What makes a hand mixer's speed lever click is a slider pressed up against the lever's cam. Heights run down from its tip when it rests in a notch: it passes through two guide slots of 2.5 x 2.6 mm, one from 5.2 to 6.6 mm down and the other from 24.8 to 26.2 mm down, and moves down as much as 4.3 mm. A coil spring, 5 mm outside and 4 mm inside, stands on the lower guide round the slider and gives 5.4 N when 14.7 mm long and 7.5 N at full travel. The cam has 46 degree flanks and runs in a greased track 3.1 mm wide, between a drum and two jaws that must not be touched.

Sliding on a cam and in plastic guides, under a few newtons, suits acetal, moulded as one flat bar with no undercuts.

The bar is 2.4 mm wide and 2.1 mm thick, which leaves room in the guides and 1 mm in the cam's track. Its 29 mm length keeps it in both guides over the whole travel. The 46 degree flank pushes the nose sideways about as hard as the spring pushes it up. At the upper guide that makes 5.6 N x 5.2 mm / 2.0 mm3 = 15 MPa, which acetal bears.

The nose has a 0.8 mm radius, so that it rolls out of a notch instead of digging in. A crossbar 5.6 mm wide, its underside 10 mm below the tip, gives the spring its seat. The lower part of the bar runs inside the spring and keeps it straight. The gate is at the tail, away from the working nose.

The part in OpenSCAD (millimetres):

```openscad
// Detent plunger, lying along X: heights down from the tip run toward -X.

$fn = 96;

PLUNGER_W = 2.4;
PLUNGER_T = 2.1;
PLUNGER_L = 29;
PLUNGER_BAR = 10;
PLUNGER_NOSE = 0.8;
BAR_SPAN = 5.6;

// its nose is at the origin, and the spring bears on the bar; cam and nose are greased
module plunger() {
    translate([-PLUNGER_NOSE, 0])
        circle(r = PLUNGER_NOSE);
    polygon([
        [-PLUNGER_NOSE, PLUNGER_NOSE],
        [-PLUNGER_NOSE - 0.2, PLUNGER_NOSE],
        [-3, PLUNGER_W / 2],
        [-PLUNGER_L, PLUNGER_W / 2],
        [-PLUNGER_L, -PLUNGER_W / 2],
        [-3, -PLUNGER_W / 2],
        [-PLUNGER_NOSE - 0.2, -PLUNGER_NOSE],
        [-PLUNGER_NOSE, -PLUNGER_NOSE]
    ]);
}

module bar() {
    translate([-PLUNGER_BAR, -BAR_SPAN / 2])
        square([PLUNGER_W, BAR_SPAN]);
}

linear_extrude(height = PLUNGER_T, center = true)
    union() {
        plunger();
        bar();
    }
```
